A toy car's chassis needs 20,000 side rails a year, two per car, each gripped as one 5 mm layer and carrying up to 5.4 N m of upright bending when a child leans on the car. Measured along the rail from its front joint, 24 mm bores are needed at 0, 42, 84 and 126 mm: a 23.7 mm pin passes at 0 and a 23.6 mm rod at 42, a 23.95 mm pin fills the bore at 126 and catches behind the rail with a 24.6 mm bead, and 84 stays open for the child's other builds, though in this car a strip rising from 42 covers half of it on the inner face. At 0 and 126 the neighbours bring twelve studs, 4.5 mm across and 2.5 high, on a 32 mm circle, from opposite faces; at 42 the rail must accept such studs on one face and lock into twelve 4.7 mm blind holes, 2.8 deep, on the other. A 41 mm pin head lies in the same layer, centred 115 mm along and 41.4 mm above the rail's centre line.

The pin head's edge passes 20.9 mm from the centre line, so I make the rail 41 mm wide with round ends, which clears it by about 0.4 mm. It is 167 mm long.

ABS, injection moulded, gives a stiff rail that needs no further work. Through a bore and its upper and lower holes the section modulus is about 514 mm³, so 5.4 N m gives 10.5 MPa, about a quarter of yield.

Three stations have twelve through holes of 4.7 mm, which take studs from either face. The station at 42 mm has twelve studs on one face and blind holes 2.8 mm deep behind them, so it locks to both neighbours.

The outer walls draft 1° both ways from mid-thickness and the bores 0.75° one way, so two plates release the piece. Lead-ins of 0.4 mm on bores and studs help small hands to find the fit.

The part in FreeCAD (millimetres):

```python
"""Four-hole strip."""

from math import radians, tan
import FreeCAD as App
import Part
from FreeCAD import Vector

PITCH = 42
WIDTH = 41  # strips, pin heads, hubs and nuts
LAYER = 5
BORE = 24
HOLE_CIRCLE = 32
HOLES = 12
HOLE = 4.7
STUD = 4.5  # only at the station at 42 mm, where they lock into a neighbour's blind holes
STUD_HEIGHT = 2.5
BLIND_DEPTH = 2.8  # hole behind each stud
LEAD_IN = 0.4
EDGE = 0.4
DRAFT = 1
BORE_DRAFT = 0.75
FRONT_LAP = 2
MAST_FOOT = 3
UP = Vector(0, 0, 1)


def lean(height, angle=DRAFT):
    """How far a drafted wall moves over its height."""
    return height * tan(radians(angle))


def stations(count):
    return [Vector(k * PITCH, 0, 0) for k in range(count)]


def face(points):
    return Part.Face(Part.makePolygon(points + points[:1]))


def ring(shape):
    """Twelve copies of a shape around the z axis."""
    return [shape.rotated(Vector(), UP, k * 360 / HOLES) for k in range(HOLES)]


def bore_tool():
    """A station's large bore through one layer, with a lead-in at each mouth."""
    top, bottom = BORE / 2, BORE / 2 + lean(LAYER - 2 * LEAD_IN, BORE_DRAFT)
    profile = face([
        Vector(0, 0, 0),
        Vector(bottom + LEAD_IN, 0, 0),
        Vector(bottom, 0, LEAD_IN),
        Vector(top, 0, LAYER - LEAD_IN),
        Vector(top + LEAD_IN, 0, LAYER),
        Vector(0, 0, LAYER),
    ])
    return profile.revolve(Vector(), UP, 360)


def hole_ring(depth):
    """A station's twelve small holes, from their mouths at z = 0 upward."""
    mouth = HOLE / 2 + lean(depth, BORE_DRAFT)
    return ring(Part.makeCone(mouth, HOLE / 2, depth, Vector(HOLE_CIRCLE / 2, 0, 0)))


def stud_ring():
    """A station's twelve studs, standing on one layer."""
    stud = Part.makeCone(STUD / 2, STUD / 2 - lean(STUD_HEIGHT), STUD_HEIGHT, Vector(HOLE_CIRCLE / 2, 0, LAYER))
    rim = [e for e in stud.Edges if e.CenterOfMass.z > LAYER + STUD_HEIGHT - 0.01]
    return ring(stud.makeChamfer(LEAD_IN, rim))


count = 4
studded = (MAST_FOOT - FRONT_LAP,)

places = stations(count)

# the walls lean inward from mid-height to both faces
middle = WIDTH / 2
outer = middle - lean(LAYER / 2)
bar = face([
    Vector(0, -outer, 0),
    Vector(0, outer, 0),
    Vector(0, middle, LAYER / 2),
    Vector(0, outer, LAYER),
    Vector(0, -outer, LAYER),
    Vector(0, -middle, LAYER / 2),
]).extrude(places[-1])
end = face([
    Vector(0, 0, 0),
    Vector(0, -outer, 0),
    Vector(0, -middle, LAYER / 2),
    Vector(0, -outer, LAYER),
    Vector(0, 0, LAYER),
]).revolve(Vector(), UP, 180)
piece = bar.fuse([end.translated(places[-1]), end.rotated(Vector(), UP, 180)]).removeSplitter()

levels = [e for e in piece.Edges if abs(e.CenterOfMass.z - LAYER / 2) > LAYER / 2 - 0.01]
piece = piece.makeFillet(EDGE, levels)

for k, place in enumerate(places):
    tools = [bore_tool()] + hole_ring(BLIND_DEPTH if k in studded else LAYER)
    piece = piece.cut([tool.translated(place) for tool in tools])
    if k in studded:
        piece = piece.fuse([stud.translated(place) for stud in stud_ring()])

result = piece.removeSplitter()
Part.show(result)
```
